An unmanned survey aircraft needs a removable cover over an opening in its belly, through which a technician reaches a radio receiver and an airspeed sensor. The opening is 120 mm across and 110 mm fore and aft, with 8 mm corner radii, in a gently double-curved skin that the cover must continue flush; a lip round it lies 1.15 mm below the outer surface, 5 mm wide at the sides and 11 mm at the front and rear, with four M3 threads at 38 mm to either side of the opening's centre and 49.5 mm ahead of and behind it. It sees rain, sun and about 7 N of air load at 30 m/s, must come away easily with bare fingers once its screws are out, and is needed 30 times a year.

The air load is tiny, so fit and grip decide this part. The surface curves both ways and only 30 are wanted a year, so I sinter it in nylon, without a mould, and paint it against the sun.

The panel is 1.1 mm thick, which fills the 1.15 mm over the lip and leaves it flush. I hold it 0.4 mm inside the opening all round. A sheet this thin would flap in the middle, so one rib 1.5 mm thick crosses it inside, standing 2.9 mm high. The rib is 104 mm long and drops between the side lips, which are 110 mm apart.

A flush cover offers nothing to hold. I add a tab near the rear edge, 24 mm long and 2 mm thick, with a 3.5 mm bead along its top so that fingers don't slip off. It runs fore and aft, edge-on to the air. Four 3.4 mm holes take the M3 screws.

The part in FreeCAD (millimetres):

```python
"""Service hatch, drawn in its place on the aircraft: the origin is the nose tip, x runs to the right, y forward and z up. A station is a distance aft of the nose.
The opening's centre is at x = 186, y = -577; the hatch's outer face and its tab point down."""

import math
import FreeCAD as App
import Part
from FreeCAD import Vector

LOWER = -1
SECTIONS = [(0, -9, 909, 148, 16, 52), (18, -3, 908, 147, 16, 51), (36, 16, 906, 144, 15, 48), (52, 36, 903, 140, 14, 44), (69, 55, 898, 135, 13, 38),
            (94, 78, 888, 126, 11, 29), (119, 97, 876, 117, 9, 21), (168, 130, 851, 100, 5, 10), (217, 160, 825, 86, 2, 4), (266, 188, 800, 74, 1, 2),
            (323, 219, 781, 64, 0, 2), (382, 250, 777, 57, 0, 2), (454, 289, 782, 52, 0, 2), (527, 327, 793, 48, 0, 2), (600, 366, 808, 45, 0, 2),
            (700, 419, 833, 42, 0, 2), (790, 467, 858, 40, 0, 2), (878, 514, 885, 38, 0, 2), (1060, 611, 941, 34, 0, 2), (1240, 707, 996, 30, 0, 2),
            (1428, 807, 1054, 26, 0, 2)]
CAMBER, REFLEX = 0.28, 0.6  # self-stable camber line, which dips under the chord behind 60 % and trims the wing at cruising speed
CHORD_STEPS = 28
SKIN, SHELL = 0.6, 1.0  # panel skins and body shells
SEAM = 0.1
COVER_GAP = 0.4
CORNER = 8
SERVICE_HATCH = (186, 577, 120, 110)  # for the control receiver, the airspeed sensor and its hoses
LIP_SIDE = 5
LIP_END = 11
HATCH_RIB = 3
PULL_TAB = dict(edge=23, length=24, thick=2, high=10, bead=3.5)
CLEAR = {2.2: 2.5, 3: 3.4, 4: 4.5, 5: 5.5}


def smooth_curve(xs, ys):
    """A natural cubic spline through the points, as a function of x."""
    bend, sweep = [0.0] * len(xs), [0.0] * len(xs)
    for i in range(1, len(xs) - 1):
        a, b = xs[i] - xs[i - 1], xs[i + 1] - xs[i]
        pivot = 2 * (a + b) + a * sweep[i - 1]
        sweep[i], bend[i] = -b / pivot, (6 * ((ys[i + 1] - ys[i]) / b - (ys[i] - ys[i - 1]) / a) - a * bend[i - 1]) / pivot
    for i in range(len(xs) - 2, 0, -1):
        bend[i] += sweep[i] * bend[i + 1]

    def at(x):
        i = min(max(sum(knot <= x for knot in xs) - 1, 0), len(xs) - 2)
        step = xs[i + 1] - xs[i]
        t = (x - xs[i]) / step
        return (1 - t) * ys[i] + t * ys[i + 1] + step ** 2 / 6 * (((1 - t) ** 3 - (1 - t)) * bend[i] + (t ** 3 - t) * bend[i + 1])
    return at


SPAN_X, *SPAN_COLUMNS = zip(*[(-x, *rest) for x, *rest in SECTIONS[:0:-1]], *SECTIONS)
lead, trail, depth, hump, tail = (smooth_curve(SPAN_X, column) for column in SPAN_COLUMNS)


def sin(degrees):
    return math.sin(math.radians(degrees))


def cos(degrees):
    return math.cos(math.radians(degrees))


def spread(first, last, steps):
    return [first + (last - first) * k / steps for k in range(steps + 1)]


def solve(rising, low, high):
    """Where a rising function passes nought."""
    for _ in range(26):
        middle = (low + high) / 2
        low, high = (low, middle) if rising(middle) > 0 else (middle, high)
    return low


def aerofoil(front, back, deep, crown, full, turn, face):
    """Station and height on a section: NACA four-digit thickness on a reflexed camber line. turn runs from 0 at the nose to 180 at the tail."""
    u = (1 - cos(turn)) / 2
    half = 5 * deep * (0.2969 * sin(turn / 2) - 0.126 * u - 0.3516 * u ** 2 + 0.2843 * u ** 3 - 0.1036 * u ** 4) + full * u ** 4 * cos(turn / 2)
    camber = CAMBER * (back - front) * (1 - crown / hump(0)) * u * (1 - u) * (REFLEX - u) + crown * sin(180 * u) ** 2
    return front + u * (back - front), camber + face * half


def skin_point(x, turn, face, out=0):
    """Station and height of a point that lies `out` beyond the inside of the skins."""
    def inside(x, turn):
        return aerofoil(lead(x) + SKIN, trail(x) - SKIN, depth(x), hump(x), tail(x), turn, face)
    (station, z), before, after, inboard, outboard = inside(x, turn), inside(x, turn - 0.01), inside(x, turn + 0.01), inside(x - 0.5, turn), inside(x + 0.5, turn)
    run = math.dist(before, after) * face
    aft, up = (before[1] - after[1]) / run, (after[0] - before[0]) / run
    reach = out * math.hypot(1, (outboard[0] - inboard[0]) * aft + (outboard[1] - inboard[1]) * up)
    return station + aft * reach, z + up * reach


def height(x, station, face, out=0):
    return skin_point(x, solve(lambda turn: skin_point(x, turn, face, out)[0] - station, 0, 180), face, out)[1]


def on_skin(x, station, face, out):
    """A place on the surface: z points out of it, x aft."""
    def point(x, station):
        return Vector(x, -station, height(x, station, face, out))
    aft, across = point(x, station + 1) - point(x, station - 1), point(x + 1, station) - point(x - 1, station)
    normal = aft.cross(across) * face
    return App.Placement(point(x, station), App.Rotation(aft, normal.cross(aft), normal, "ZXY"))


def contour(x, face, out, turns):
    """The section's curve at x, from one turn to another."""
    steps = round(CHORD_STEPS * (turns[1] - turns[0]) / 180)
    points = [Vector(x, -station, z) for station, z in (skin_point(x, turn, face, out) for turn in spread(*turns, steps))]
    curve = Part.BSplineCurve()
    curve.interpolate(Points=points, Parameters=[float(k) for k in range(steps + 1)])
    return curve


def band(outer, inner):
    """Two curves, joined at their ends."""
    return Part.Wire([outer.toShape(), Part.LineSegment(outer.EndPoint, inner.EndPoint).toShape(),
                      inner.toShape(), Part.LineSegment(inner.StartPoint, outer.StartPoint).toShape()])


def span_steps(first, last):
    """Sections at even steps that run on past both ends."""
    step = 14
    return [k * step for k in range(math.floor(first / step) - 1, math.ceil(last / step) + 2)]


def layer(first, last, face, outer, inner, turns):
    """A layer of the upper or lower face, between two distances from the inside of the skins."""
    sections = [band(contour(x, face, outer, turns), contour(x, face, inner, turns)) for x in span_steps(first, last)]
    return Part.makeLoft(sections, True, False, False, 8)


BELLY_TURNS = (18, 150)


def grid(pitch):
    return [(i * pitch[0] / 2, j * pitch[1] / 2) for i in (1, -1) for j in (1, -1)]


def hatch_seats(hatch):
    """Where the heads of a hatch's screws bear: two at each end."""
    x, station, width, length = hatch
    spots = grid((width - 4 * LIP_END, length - LIP_END))
    return [on_skin(x + across, station + aft, LOWER, SHELL + 0.02) for across, aft in spots]


def upright_block(x, station, width, length):
    """A block through the whole depth of the body, centred on a place in plan."""
    return Part.makeBox(width, length, 2 * depth(0), Vector(x - width / 2, -station - length / 2, -depth(0)))


def opening(hatch, side=0):
    """A belly opening as an upright block, grown at its sides and ends."""
    x, station, width, length = hatch
    block = upright_block(x, station, width + 2 * side, length + 2 * side)
    corners = [e for e in block.Edges if e.BoundBox.ZLength > depth(0)]
    return block.makeFillet(max(CORNER + side, 3), corners)


def patch(block, outer, inner, turns=BELLY_TURNS, face=LOWER):
    """The part of a layer that lies within an upright block."""
    box = block.BoundBox
    return layer(round(box.XMin), round(box.XMax), face, outer, inner, turns).common(block)


def hatch_panel(hatch, rib_stations, rib_high=HATCH_RIB):
    """Flush in its opening, with stiffening ribs across it."""
    x, _, width, _ = hatch
    panel = patch(opening(hatch, -COVER_GAP), SHELL, -SEAM)
    ribs = [patch(upright_block(x, station, width - 2 * LIP_SIDE - 6, 1.5), SHELL / 2, -rib_high) for station in rib_stations]
    return panel.multiFuse(ribs).removeSplitter()


def hatch_screw_holes(hatch):
    hole = Part.makeCylinder(CLEAR[3] / 2, 8, Vector(0, 0, -4))
    return [hole.transformed(seat.toMatrix()) for seat in hatch_seats(hatch)]


def pull_tab():
    """A tab with a bead along its edge, standing on the origin."""
    long, thick, high = PULL_TAB["length"], PULL_TAB["thick"], PULL_TAB["high"]
    tab = Part.makeBox(long, thick, high, Vector(-long / 2, -thick / 2, 0))
    bead = Part.makeCylinder(PULL_TAB["bead"] / 2, long, Vector(long / 2, 0, high), Vector(-1, 0, 0))
    return tab.fuse(bead).removeSplitter()


hatch = SERVICE_HATCH
rib_stations = SERVICE_HATCH[1:2]

x, station, _, length = hatch
panel = hatch_panel(hatch, rib_stations)
tab_place = on_skin(x, station + length / 2 - PULL_TAB["edge"], LOWER, SHELL / 2)
panel = panel.fuse(pull_tab().transformed(tab_place.toMatrix())).removeSplitter()
for hole in hatch_screw_holes(hatch):
    panel = panel.cut(hole)

result = panel.removeSplitter()
Part.show(result)
```
